This part carries a fishing-rod cradle above a boat's deck. Heights are from the deck, and x = 0 is the socket's axis.

Below, it stands in a round socket with its floor at 4 and its mouth at 32. The bore widens from 28.2 to 28.8 mm, and the socket is 36 across at the mouth. A locking pin of 5.7 crosses the socket along x at height 22.

Above, the cradle pivots on an M6 stud along x at height 64. The cradle's flat face lies at x = 0 and its ear, 22 in radius, occupies the +x side. That face has 18 radial grooves, 2.3 deep, from radius 10.9 outward, each 0.2 wider than a 10° sector. The cradle's rod tube spans both sides, from x = −24 to 24, and passes 24 from the pivot's axis, so what stands under it must stay within that. The cradle must lock in 20° steps.

A snagged line bends the post fore and aft with 40 N m. It lives in salt water and sun. We build 100 a year.

At 100 a year, face teeth, a flared stem and an offset ear in one piece suit sintered PA12. It is printed lying down, so the layers run along the post and bending does not pull them apart.

The stem is 28 across, a sliding fit in the socket. At the mouth 40 N m gives 40,000 / 2,155 mm³ = 19 MPa. Just above, it flares to 40, to carry the ear on its whole width. The ear, on the −x side, is 14 thick; its foot, 28 wide, sees 22 MPa.

Eighteen teeth, 2 high, stand from radius 11.1 to 21. At a mean radius of 16 each carries about 140 N on 26 mm², or 5 MPa in shear. Their flanks are square, so load does not lift them out of the grooves. The pin's hole is a slot 6.2 wide and 8 tall, so the post can rest on the socket's floor while the pin still enters.

The part in CadQuery (millimetres):

```python
"""Rod post."""

import math
import cadquery as cq

SOCKET_H = 32
POST_D = 28
KEY_Z = 22
KEY_D = 6
POST_COLLAR = (40, 8)
ROD_HINGE_Z = 64
EAR_R = 22
EAR_T = 14
ROD_STEP = 20
ROD_TEETH = (11, 21, 2)


def tan(a): return math.tan(math.radians(a))


def turned(points):
    """The solid that an outline (radius, z) sweeps about z."""
    return cq.Workplane("XZ").polyline(points).close().revolve(360, (0, 0), (0, 1))


def face_teeth(play, reach):
    """Square flanks, so that the load does not lift the teeth out."""
    flank = [(r, r * tan(ROD_STEP / 4) + play) for r in (ROD_TEETH[0] - play, reach)]
    outline = [(r, -half) for r, half in flank] + flank[::-1]
    tooth = cq.Workplane("XY").polyline(outline).close().extrude(ROD_TEETH[2]).val()
    return (
        cq.Workplane("YZ", origin=(0, 0, ROD_HINGE_Z))
        .polarArray(0, 0, 360, 360 // ROD_STEP)
        .eachpoint(lambda loc: tooth.moved(loc), useLocalCoordinates=True)
    )


r, rim, top = POST_D / 2, POST_COLLAR[0] / 2, SOCKET_H + POST_COLLAR[1]
stem = turned([(0, 4), (r - 1, 4), (r, 5), (r, SOCKET_H), (rim, top - 2), (rim, top), (0, top)])
teeth = face_teeth(-0.1, ROD_TEETH[1])
ear = (
    cq.Workplane("YZ")
    .center(0, ROD_HINGE_Z)
    .circle(EAR_R)
    .extrude(-EAR_T)
)
neck = (
    cq.Workplane("YZ")
    .polyline([(-r, top), (r, top), (EAR_R - 1, ROD_HINGE_Z - 6), (1 - EAR_R, ROD_HINGE_Z - 6)])
    .close()
    .extrude(-EAR_T)
)
key = (
    cq.Workplane("YZ")
    .center(0, KEY_Z)
    .slot2D(KEY_D + 2, KEY_D + 0.2, 90)
    .extrude(30, both=True)
)
bore = (
    cq.Workplane("YZ")
    .center(0, ROD_HINGE_Z)
    .circle(3.3)
    .extrude(30, both=True)
)
post = stem.union(ear.union(neck)).cut(key).cut(bore).union(teeth)

result = post
```
